- Fixed half of a folding drone arm's hinge: guides the arm's shaft, houses its detent and stops it at both ends of half a turn.
- Datum: on the hinge axis; z points out to the arm, x up; mm.
- Shaft: journals of 10.15 from z = -6.8 to -4.8, and of 6.95 down to z = -19.7, where a clip bears on the sleeve's end.
- Shaft's stop tooth: 2.5 wide, z = -4.8 to -3, reaching a radius of 6.7. It points to -x or +x at the ends of travel, and passes the +y side between them.
- Detent: a cam ring, 10 across, slides without turning between z = -11.4 and -8.4, its lobes apart. Its two ears measure 12 x 2.4 overall. A spring, 9.7 across and 7 long, lies behind it and pushes with 47 N.
- Frame: a trough 13.9 wide, a screw boss at y = 10, z = -14.5, and a hole for an M2 screw from -y at z = -6.2.
- Flight load into one stop: 0.49 N m at most, 0.2 in the hover.
- 600,000 a year.

At a radius of 5.9 mm the 0.49 N m becomes 83 N on a contact of 1.6 x 1.5 mm, or 35 MPa, and 14 MPa lasts for whole flights. The detent adds about 12 MPa. Plastic would creep, so I take stainless steel 420. Slots, a stepped rim and an ear on one tube mean much milling, so at 600,000 a year I mould it from metal powder, and only ream the journals and cut one thread.

The tube is 13.8 mm across. Its bore takes cam and spring, and ends in a 2.3 mm floor with the 7 mm journal. The outer journal is reamed to 10.2 mm in line with it.

Two slots, 2.5 mm wide, let the cam's ears slide but not turn. The rim is cut 1.7 mm lower on the +y half. The tooth runs over that half and stops against the ends of the high one.

An ear with a 2.2 mm hole and a tapped M2 hole on the other side hold the sleeve in the frame.

CAD program (build123d, mm):

```python
"""Rear sleeve."""

from math import atan2, cos, radians, tan
from build123d import *

DRAFT = 1
PLAY = 0.2
CLEAR = 2.2
CAM_D = 10
CAM_THICK = 2
CAM_GAP = 1.6  # more than the lift: at both stops the cams stay on their ramps, and press the arm home with 0.17 N m
HINGE_SPRING = dict(wire=1.1, outer=9.7, active_coils=2, free_length=11.1, fitted_length=7)
PIN_D = 7
JOURNAL_D = 10.2
LEAD_IN = 0.4
BARREL_FACE = -3.3
SHAFT_CAM, SLOT_END, SLEEVE_END, SLEEVE_D, SLEEVE_SCREW = -6.8, -11.8, -19.7, 13.8, -6.2
SLEEVE_FLOOR = SHAFT_CAM - CAM_GAP - CAM_THICK - HINGE_SPRING["fitted_length"]
TOOTH_WIDE, TOOTH_END = 2.5, -4.8
EAR_Y, EAR_Z, EAR_D, EAR_THICK = 10, -14.5, 4.8, 2


def rect(x0, x1, y0, y1):
    return [(x0, y0), (x1, y0), (x1, y1), (x0, y1)]


def rim(points, z=0, r=0, inset=0):
    """A closed outline at height z with corners of radius r, moved inward by inset."""
    corners = [Vector(x, y, z) for x, y in points]
    if sum(a.cross(b).Z for a, b in zip(corners, corners[1:] + corners[:1])) < 0:
        corners.reverse()
    arcs = []
    for k, p in enumerate(corners):
        a, b = (p - corners[k - 1]).normalized(), (corners[(k + 1) % len(corners)] - p).normalized()
        turn = atan2(a.cross(b).Z, a.dot(b))
        inward = Vector(0, 0, 1).cross(a + b).normalized()
        p = p + inward * (inset / cos(turn / 2))
        way = 1 if turn > 0 else -1
        radius = max(r - way * inset, 0.2) if r else 0
        run = radius * abs(tan(turn / 2))
        arcs.append((p - a * run, p + inward * (way * radius * (1 / cos(turn / 2) - 1)), p + b * run))
    edges = []
    for k, arc in enumerate(arcs):
        edges += [Edge.make_line(arcs[k - 1][2], arc[0])] + ([Edge.make_three_point_arc(*arc)] if r else [])
    return Wire(edges)


def stack(*rims):
    return Solid.make_loft(list(rims), ruled=True)


def prism(points, z0, z1, r=0, draft=DRAFT, inset=0):
    """An outline drawn from z0 to z1, narrowing by the draft."""
    if not draft:
        return Solid.extrude(Face(rim(points, z0, r, inset)), (0, 0, z1 - z0))
    low, high = rim(points, z0, r, inset), rim(points, z1, r, inset + abs(z1 - z0) * tan(radians(draft)))
    if r:
        return stack(low, high)
    walls = [Face(Wire.make_polygon([a @ 0, a @ 1, b @ 1, b @ 0])) for a, b in zip(low.edges(), high.edges())]
    return Solid(Shell([Face(low), *walls, Face(high)]))


def slab(x0, x1, y0, y1, z0, z1):
    return prism(rect(x0, x1, y0, y1), z0, z1, draft=0)


def rod(start, way, d, long, draft=0):
    plane = Plane(start, z_dir=way)
    return Solid.make_cone(d / 2, d / 2 - long * tan(radians(draft)), long, plane) if draft else Solid.make_cylinder(d / 2, long, plane)


def post(at, z0, z1, d, draft=0):
    return rod((*at, z0), (0, 0, z1 - z0), d, abs(z1 - z0), draft)


def bore(at, mouth, end, d, lead=0.3):
    """A hole and its chamfer."""
    return [post(at, mouth, end, d), post(at, mouth, mouth + (2 * lead if end > mouth else -2 * lead), d + 2 * lead, 45)]


CUT = Mode.SUBTRACT
CENTRE = (0, 0)


def sleeve_moulding():
    """Holds the spring and the sliding cam. The shaft's tooth runs over the low half of its rim and stops on the high half; a screw on each side takes the lift to the frame."""
    with BuildPart() as part:
        add(post(CENTRE, BARREL_FACE, SLEEVE_END, SLEEVE_D))
        with BuildSketch(Plane.YZ):
            with Locations((EAR_Y / 2, EAR_Z)):
                SlotCenterToCenter(EAR_Y, EAR_D)
            with Locations((EAR_Y, EAR_Z)):
                Circle(CLEAR / 2, mode=CUT)
        extrude(amount=EAR_THICK / 2, both=True)
        add([post(CENTRE, BARREL_FACE, SLEEVE_FLOOR, CAM_D), *bore(CENTRE, SLEEVE_FLOOR, SLEEVE_END, PIN_D - PLAY, LEAD_IN)], mode=CUT)
        add([slab(-SLEEVE_D, SLEEVE_D, -TOOTH_WIDE / 2, TOOTH_WIDE / 2, SLOT_END, BARREL_FACE), slab(-SLEEVE_D, SLEEVE_D, 0, SLEEVE_D, TOOTH_END - PLAY, BARREL_FACE)], mode=CUT)
    return part.part


with BuildPart() as part:
    add(sleeve_moulding())
    add([post(CENTRE, BARREL_FACE, SLOT_END - PLAY, JOURNAL_D), post(CENTRE, SLEEVE_FLOOR, SLEEVE_END, PIN_D)], mode=CUT)
    add(rod((0, 0, SLEEVE_SCREW), (0, -1, 0), 2, SLEEVE_D), mode=CUT)

result = part.part
```
